A flat battery pack on the outside of a warehouse robot needs an outer shell against knocks from passing totes and hands. The pack is 556.6 mm wide, 423 mm high and 17 mm thick, has a 1.5 mm bevel round its front, stands on a flat plate, and has two M3 threads in each end, 145 mm above and below its middle and 7 mm from the plate. From the plate's front, passing robots leave 20 mm. From the pack's middle, clamps begin at 285 mm on both sides, and a moving wheel cover comes up to 215 mm below. The yearly number is 800.

Only 3 mm remain between the pack's face and the passing limit, and a formed or moulded shell stiff enough over this area would use most of it. I take 1.5 mm 5052 sheet, laser-cut and folded on four sides, powder-coated white.

The shell is 560 × 428 mm outside. Its face stands 19 mm from the plate: 0.5 mm of air over the pack, then the sheet, and 1 mm to spare. The 18.5 mm flanges stiffen the edges and stop 0.5 mm short of the plate, so the shell can't rock on it. They end 5 mm before each corner, which lets all four bend without meeting.

Nothing is screwed through the face, where heads would stand in the passing gap. Two 3.8 mm holes in each end flange meet the pack's threads. The ends lie at 280 mm, which leaves room for button heads before the clamps.

The part in FreeCAD (millimetres):

```python
"""Battery panel.

X and Y start from the pack's middle and Z points outward; the plate's front lies at z = 28.
PANEL_Z and PANEL_SCREW_Z are heights above the robot's rail.
"""

import math

import FreeCAD as App
import Part
from FreeCAD import Vector

PANEL, PANEL_Z, PANEL_T, PANEL_FACE, PANEL_DEPTH = (560, 428), 495, 1.5, 47, 18.5
PANEL_SCREW_Z = (350, 640)
PANEL_SCREW_W = 35
DOWN = Vector(0, 0, -1)
BOTH = (-1, 1)
CLEAR = {3: 3.4, 4: 4.5, 5: 5.5, 6: 6.6, 8: 8.5, 12: 13}


def block(x0, x1, y0, y1, z0, z1):
    corner = Vector(min(x0, x1), min(y0, y1), min(z0, z1))
    return Part.makeBox(abs(x1 - x0), abs(y1 - y0), abs(z1 - z0), corner)


def holes(d, depth, points, way):
    return [Part.makeCylinder(d / 2, depth, Vector(*point), way) for point in points]


def flange(a, b, height, thickness, radius, way):
    """A bend and its leg, with 1 mm of the flat. a to b is the outer corner line; the sheet lies to its left, seen against way."""
    a, b = Vector(*a), Vector(*b)
    along = b - a
    outward = Vector(along).normalize().cross(way)
    outer = radius + thickness
    flat = -outer - 1

    def at(u, v):
        return a + outward * u + way * v

    def line(p, q):
        return Part.LineSegment(at(*p), at(*q)).toShape()

    def bend(r):
        middle = r * math.sqrt(0.5)
        return Part.Arc(at(-outer, outer - r), at(-outer + middle, outer - middle), at(-outer + r, outer)).toShape()

    section = Part.Wire([
        line((flat, 0), (-outer, 0)),
        bend(outer),
        line((0, outer), (0, height)),
        line((0, height), (-thickness, height)),
        line((-thickness, height), (-thickness, outer)),
        bend(radius),
        line((-outer, thickness), (flat, thickness)),
        line((flat, thickness), (flat, 0)),
    ])
    return Part.Face(section).extrude(along)


def folded_tray(half_x, half_y, z, thickness, radius, ends, sides, way):
    """A sheet with four flanges; ends and sides are (half length, height), z is its outer face."""
    back, s = radius + thickness + 1, way.z
    plate = block(back - half_x, half_x - back, back - half_y, half_y - back, z, z + s * thickness)
    flanges = []
    for k in BOTH:
        flanges.append(flange((k * half_x, -k * s * ends[0], z), (k * half_x, k * s * ends[0], z), ends[1], thickness, radius, way))
        flanges.append(flange((k * s * sides[0], k * half_y, z), (-k * s * sides[0], k * half_y, z), sides[1], thickness, radius, way))
    return plate.multiFuse(flanges).removeSplitter()


def make_battery_panel():
    half_x, half_y = PANEL[0] / 2, PANEL[1] / 2
    panel = folded_tray(half_x, half_y, PANEL_FACE, PANEL_T, PANEL_T, (half_y - 5, PANEL_DEPTH), (half_x - 5, PANEL_DEPTH), DOWN)
    for s in BOTH:
        points = [(s * half_x, z - PANEL_Z, PANEL_SCREW_W) for z in PANEL_SCREW_Z]
        panel = panel.cut(holes(CLEAR[3] + 0.4, PANEL_T, points, Vector(-s, 0, 0)))
    return panel


result = make_battery_panel()
Part.show(result)
```
